- Two of these carry a scrap grapple's tine on its pivot pin.
- Pin: 69.8 mm, quenched, tempered and plated. It stands still while the tine swings 73 degrees and back at every grab, at about 15 degrees a second.
- Hub: a steel tube 112 mm outside and 218.5 mm long. Each end takes a dust seal of 70 × 85 mm, 7 mm deep, in the same bore as the bush.
- Grease is pumped into the middle of the hub, between the two.
- Load: 242 kN on the pair, with shocks.
- Grit gets past any seal in time, and a yard must be able to fit new ones.
- 400 a year.

Slow swinging under shock with some grit calls for a hard surface, so the bush is 16MnCr5. It is turned from tube, case-hardened and ground inside and out. The core stays tough enough to be pressed in and to take blows.

Outside it is 85.09 mm for the seal's 85 mm bore, a press fit of 0.09 mm. The hub stretches by some of that, so the 70 mm bore closes by about 0.05 mm, which leaves 0.15 mm of play on the pin for grease.

The length is 50 mm. Less the chamfers and the groove, 42 mm bears, so 121 kN makes 41 MPa. At 30 mm long it would be nearly 80 MPa. A groove 6 mm wide and 1 mm deep runs round the middle of the bore and stores grease that creeps in from the hub. No cross hole is needed, so the bush can go in at any angle. Chamfers of 1 mm start it in the hub.

The model, in CadQuery:

```python
"""Pivot bush."""

import cadquery as cq

PIVOT_D = 70
PRESS = 0.09  # oversize of a pressed bush; its bore closes by about 0.05
PIVOT_BUSH_D = 85
PIVOT_BUSH_L = 50


def bush(bore, d, length, edge=1.0):
    recess = cq.Workplane("XY", origin=(0, 0, length / 2)).circle((bore + 2) / 2).extrude(3, both=True)
    return (
        cq.Workplane("XY")
        .circle((d + PRESS) / 2)
        .circle(bore / 2)
        .extrude(length)
        .faces("|Z")
        .edges()
        .chamfer(edge)
        .cut(recess)
    )


result = bush(PIVOT_D, PIVOT_BUSH_D, PIVOT_BUSH_L)
```
